- End wall for a folded sheet cover on top of a robot's boom. It keeps rain off the boards underneath.
- Datum: the boom's top face, z = 0, on its centre plane.
- The cover is 1.5 mm aluminium and ends flush with the boom. Its outside is 83 mm wide from z = -17, where its sides lap the boom's, up to z = 3, then leans in at 35 degrees to a flat top at z = 28, about 48 mm wide.
- The boom is a square tube 80 mm wide with a 4 mm wall.
- A second tube slides out of the boom's mouth; its top is at z = -10 and must not be touched.
- The cover comes off for service, and this wall with it.
- No load but knocks. 20 a year.

The wall has to close the cover's end and the seam between cover and boom. I cut it flat by laser from 5052-H32, the usual alloy for welded sheet work, and weld it to the cover's edge so that both come off together.

Its outline follows the outside of the cover: 83 mm wide at the bottom, leaning in to the 48 mm top. The edge of the cover then meets the plate from the top down to z = -6 and can be welded from outside.

The lower edge goes on to z = -6. It laps the full 4 mm end of the boom's top wall and 2 mm more, which gives the sealant a flat face across the direction of driven rain. It still stays 4 mm above the sliding tube.

The plate is 2 mm thick, a little more than the cover, so that it stays flat in welding. The corners are rounded by 1 to 2 mm.

CAD program (build123d, mm):

```python
"""Cover nose. Here z runs from the boom's centre line, so the boom's top face, the brief's z = 0, is at z = 40; x runs along the boom, which ends at 1195."""

import math
from build123d import *

BOOM_X = (-66, 1195)
BOOM_SIDE = 80
BOOM_WALL = 4
TOP_COVER_TOP = 68


def sin(a):
    return math.sin(math.radians(a))


def cos(a):
    return math.cos(math.radians(a))


def spot(axis, p, level):
    return Vector({"x": (level, p[0], p[1]), "y": (p[0], level, p[1]), "z": (p[0], p[1], level)}[axis])


def mirrored(points, flip=1):
    """Half an outline and its mirror image; flip is the coordinate that changes sign."""
    return points + [tuple(-c if k == flip else c for k, c in enumerate(p)) for p in reversed(points)]


def outline(points, axis, level, closed=True):
    """Lines through the points; a third number rounds that corner."""
    at, corners = [spot(axis, p, level) for p in points], []
    for k, p in enumerate(points):
        if len(p) < 3 or not p[2]:
            corners.append([at[k]])
            continue
        u, v = (at[k - 1] - at[k]).normalized(), (at[(k + 1) % len(at)] - at[k]).normalized()
        half = math.acos(u.dot(v)) / 2
        leg = p[2] / math.tan(half)
        corners.append([at[k] + u * leg, at[k] + (u + v).normalized() * (p[2] / math.sin(half) - p[2]), at[k] + v * leg])
    edges = []
    for here, after in zip(corners, corners[1:] + corners[:closed]):
        if len(here) == 3:
            edges.append(Edge.make_three_point_arc(*here))
        if (after[0] - here[-1]).length > 1e-6:
            edges.append(Edge.make_line(here[-1], after[0]))
    return Wire(edges)


def prism(points, axis, a, b, mode=Mode.ADD):
    extrude(Face(outline(points, axis, min(a, b))), abs(b - a), dir=spot(axis, (0, 0), 1), mode=mode)


COVER_LEAN, COVER_KNEE = 35, 43
OUT, IN = BOOM_SIDE / 2, BOOM_SIDE / 2 - BOOM_WALL


def cover_y(z, inset):
    return OUT + 0.75 - (z - COVER_KNEE) * sin(COVER_LEAN) / cos(COVER_LEAN) - inset / cos(COVER_LEAN)


top, side = TOP_COVER_TOP, OUT + 1.5
with BuildPart() as p:
    prism(mirrored([(cover_y(top, -0.75), top, 2), (side, COVER_KNEE + 0.3, 2), (side, IN - 2, 1)], 0), "x", BOOM_X[1], BOOM_X[1] + 2)

result = p.part
```
